Half of the track's load on a free-running return wheel falls on this disc: 12 N when the drive jams. It turns with an inner disc, which holds the bearing, and behind a trim face.

All z values run outboard from the wheel's middle plane. The inner disc brings a tube, 8.0 mm across, whose shoulder stops at z = 6.2. A 6.4 mm nose continues through and is riveted over with heat, to clamp this disc and the face against the shoulder. The face has a round collar, 10.6 mm across, whose floor comes down to z = 7.8. It also rests at z = 16 on a ring out to 20.7 mm radius, and dips between the two to z = 13.1 near its collar.

Links lie on the wheel at a radius of 24.35 mm. Their guide horns occupy z ±5.1, and their running surface reaches from there to z = 12.3, where a window begins. Dry, dusty rooms; 40,000 a year.

With only 12 N to carry, a thin ABS moulding will do: a drum and a web, both 1.6 mm thick so that they cool evenly.

The tread runs from z = 5.5 to 16 at a radius of 24.35 mm. Its inner edge leaves 0.4 mm beside the horns and so keeps the track on line. The parting line runs round the tread at z = 6, where the chamfer of the drum's open edge ends, and the tread has 0.66 degrees of draft from there.

Two seats do the centring: a socket of 8.15 mm for the tube and a cup of 10.75 mm for the face's collar. Both are 2.9 mm long at most and have no draft, so the play stays at 0.15 mm. Between them is a 1.6 mm floor with a 6.55 mm hole, and the stake squeezes that floor against the tube's shoulder.

The web dips 0.6 mm below the face near the collar. The face then bears on the cup's floor and the outer ring only, and can't rock on the web.

The part in CadQuery (millimetres):

```python
"""Outer idler. Drum and web, with a socket for the inner disc's tube and a cup for the face."""

import math
import cadquery as cq

DRAFT, CORE_DRAFT = 1.0, 0.6  # degrees
CORNER_R, LEAD_IN = 0.4, 0.3  # inside corners; chamfers where pieces go together
PITCH = 8.2  # from pin to pin with the track pulled, as the sprocket has it
KNUCKLE_R = 1.5
TEETH = 20
PITCH_R = PITCH / 2 / math.sin(math.pi / TEETH)
WHEEL_PLAY = 0.04  # between the links and the wheels that they lie round
EDGE = 0.4
IDLER_R = PITCH_R * math.cos(math.pi / TEETH) - KNUCKLE_R - WHEEL_PLAY  # the links lie round it on the sprocket's pitch circle
IDLER_WALL = 1.6
TREAD_IN, TREAD_OUT, TREAD_EDGE = 5.5, 16.0, 0.5
PAD_R, PAD_Z, PAD_H = 8.2, 14.8, 0.5
FACE_T = 1.2
COLLAR_D = 10.6
FACE_GAP, RIM_SEAT_R = 0.6, 19.8  # the cap bears on its cup and its lip only
AXLE_SEAT_Z = 9.8  # under the axle's head
TUBE_D = 8.0
SOCKET_Z = 2.0
STAKE_D = 6.4
STAKE_H = 0.8
SEAT_L, SEAT_PLAY = 2.9, 0.15  # the two centring seats have no draft; play on the diameter


def lean(height, degrees=DRAFT):
    """How far a drafted wall leans over that height."""
    return abs(height) * math.tan(math.radians(degrees))


def moulded_section(*points):
    """The (radius, z) section of a round piece, with its inside corners rounded where both faces have room."""
    corners = [cq.Vector(r, 0, z) for r, z in points]
    sense = sum(a.cross(b).y for a, b in zip(corners, corners[1:] + corners[:1]))
    face = cq.Face.makeFromWires(cq.Wire.makePolygon(corners, close=True))
    inside = []
    for before, corner, after in zip(corners[-1:] + corners, corners, corners[1:] + corners[:1]):
        a, b = corner - before, after - corner
        if a.cross(b).y * sense < 0 and math.degrees(a.getAngle(b)) > 35 and min(a.Length, b.Length) > 2.2 * CORNER_R:
            inside.append(min(face.Vertices(), key=lambda v: (v.Center() - corner).Length))
    return face.fillet2D(CORNER_R, inside)


DRUM_R = IDLER_R - IDLER_WALL
TREAD_LEAN = lean(TREAD_OUT - TREAD_IN, CORE_DRAFT)
DISH_LOW_Z = PAD_Z - PAD_H
FACE_BED_Z = DISH_LOW_Z - FACE_T
STAKE_Z = AXLE_SEAT_Z - STAKE_H
CUP_FLOOR_Z, CUP_TOP_Z = STAKE_Z - FACE_T, FACE_BED_Z - FACE_GAP
HUB_UNDER_Z = CUP_FLOOR_Z - IDLER_WALL
STAKE_HOLE_R = (STAKE_D + SEAT_PLAY) / 2
DRUM = [(DRUM_R - TREAD_LEAN, TREAD_OUT - IDLER_WALL), (DRUM_R, TREAD_IN), (IDLER_R - TREAD_EDGE / 2, TREAD_IN), (IDLER_R, TREAD_IN + TREAD_EDGE),
        (IDLER_R - TREAD_LEAN, TREAD_OUT - TREAD_EDGE), (IDLER_R - TREAD_LEAN - TREAD_EDGE, TREAD_OUT)]

cup_r, socket_r = (COLLAR_D + SEAT_PLAY) / 2, (TUBE_D + SEAT_PLAY) / 2
web_z = CUP_TOP_Z - IDLER_WALL
section = moulded_section(
    *DRUM, (RIM_SEAT_R, TREAD_OUT), (PAD_R + LEAD_IN, CUP_TOP_Z), (cup_r + LEAD_IN, CUP_TOP_Z),
    (cup_r, CUP_FLOOR_Z + SEAT_L), (cup_r, CUP_FLOOR_Z), (STAKE_HOLE_R, CUP_FLOOR_Z), (STAKE_HOLE_R, HUB_UNDER_Z),
    (socket_r, HUB_UNDER_Z), (socket_r, HUB_UNDER_Z - SEAT_L), (socket_r + LEAD_IN, SOCKET_Z), (socket_r + IDLER_WALL, SOCKET_Z),
    (socket_r + IDLER_WALL + lean(HUB_UNDER_Z - SOCKET_Z), HUB_UNDER_Z - EDGE), (cup_r + IDLER_WALL - lean(web_z - CUP_FLOOR_Z), CUP_FLOOR_Z - EDGE),
    (cup_r + IDLER_WALL, web_z), (PAD_R + 2 * LEAD_IN, web_z), (RIM_SEAT_R + LEAD_IN, TREAD_OUT - IDLER_WALL))
wheel = cq.Workplane("XZ").add(section).revolve(360, (0, 0, 0), (0, 1, 0))

result = wheel
```
